- Keeps jets of water out of a screw hole in the front of a switch box, at -25 to +40 °C.
- Screw: M6 with a domed head 12 mm across and 4.6 high, tightened to 2 N m and undone at each service.
- Cover: flat, powder-coated steel with an 8.5 mm hole. The screw may stand up to 1.25 mm off the hole's centre.
- The head should sit centred, and the paint must not be scored as the screw turns.
- 40,000 a year.

Because the screw can sit off centre, the washer must seal on the cover well outside the hole. At 18.5 mm across it still overlaps the hole's edge by 3.5 mm on the worst side.

It is moulded in unfilled PA6, which has no glass fibres to score the paint. The back is flat, and the mould parts there.

The head sits in a recess 12.2 mm across, on a 1.2 mm floor, with a rim that stands 2.6 mm high around it and centres it. Outside the rim the top slopes down to a rounded edge. The bore is 6.4 mm.

At 2 N m the screw pulls about 2 / (0.2 x 0.006) = 1670 N. The head presses on 56 mm² outside the cover's hole, so the plastic carries 30 MPa. It will creep a little, so tightness after long service needs a test.

CAD program (CadQuery, mm):

```python
"""Sealing washer."""

import cadquery as cq

WASHER_D, WASHER_H, WASHER_SEAT, WASHER_BORE = 18.5, 2.6, 1.2, 6.4

washer = (
    cq.Workplane("XZ")
    .polyline([
        (WASHER_BORE / 2, 0),
        (WASHER_D / 2, 0),
        (WASHER_D / 2, 0.9),
        (7.2, WASHER_H),
        (6.1, WASHER_H),
        (6.1, WASHER_SEAT),
        (WASHER_BORE / 2, WASHER_SEAT),
    ])
    .close()
    .revolve(360, (0, 0, 0), (0, 1, 0))
    .edges("%CIRCLE")
    .filter(lambda e: e.radius() > 7 and e.Center().z > 0.1)
    .fillet(1)
)

result = washer
```
